A fitter must see at a glance whether a robot's shoulder stands at its zero. Design one mark that serves on both sides of the joint: one on the fixed cheek, one on the arm's hub.

Each sits on a milled flat that runs out towards the other. Its place there is at least 40 mm long and 18 mm wide. Length runs in the direction in which the two flats move past each other. Two M3 threads, 7 mm deep, lie on that place's long centre line, 13 mm either side of its middle. The middles of the two places are 122 mm apart across the motion, and level with each other at zero. The cheek's flat lies 25.5 mm further from the joint's axis than the hub's.

It carries no load. Expect splashes, grit and wiping with solvent. We need 600 a year, two per robot.

Nothing loads this plate, but its mark must stay sharp. Stainless 304 needs no paint that would fill the mark, and 1 mm sheet is laser cut complete in one step.

The plate is 36 × 14 mm with 2 mm corners, so it lies inside the flat all round. A V notch, 1.5 mm deep and 3 mm wide, sits in the middle of both long edges. Whichever side of the joint the plate is on, one notch faces the other plate, so a single piece does for both. As the cheek's plate stands 25.5 mm further out, the fitter must bring his or her eye down to the height of the marks. Seen from 10° above, they look 4.5 mm apart at zero, which passes for 1.8° at the joint.

Two 3.4 mm holes, 26 mm apart, take the M3 screws. Their play lets the fitter shift the plate 0.2 mm each way before tightening, once the joint has been set by gauge.

The part in CadQuery (millimetres):

```python
"""Zero plate."""

import cadquery as cq

CLEAR = {3: 3.4, 4: 4.5, 5: 5.5, 6: 6.6, 8: 9, 10: 11, 12: 13.5, 14: 15.5, 16: 17.5}
ZERO_PLATE, ZERO_SCREWS, ZERO_NOTCH = (36, 14, 1), (-13, 13), 1.5  # on cheek and hub; the notches show J2's zero by eye

length, width, thick = ZERO_PLATE
plate = (
    cq.Workplane("XY")
    .box(length, width, thick, centered=(True, True, False))
    .edges("|Z")
    .fillet(2)
    .faces(">Z")
    .workplane(origin=(0, 0, thick))
    .pushPoints([(x, 0) for x in ZERO_SCREWS])
    .hole(CLEAR[3])
)
notches = (
    cq.Workplane("XY")
    .pushPoints([(0, width / 2), (0, -width / 2)])
    .polygon(4, 2 * ZERO_NOTCH)
    .extrude(thick)
)

result = plate.cut(notches)
```
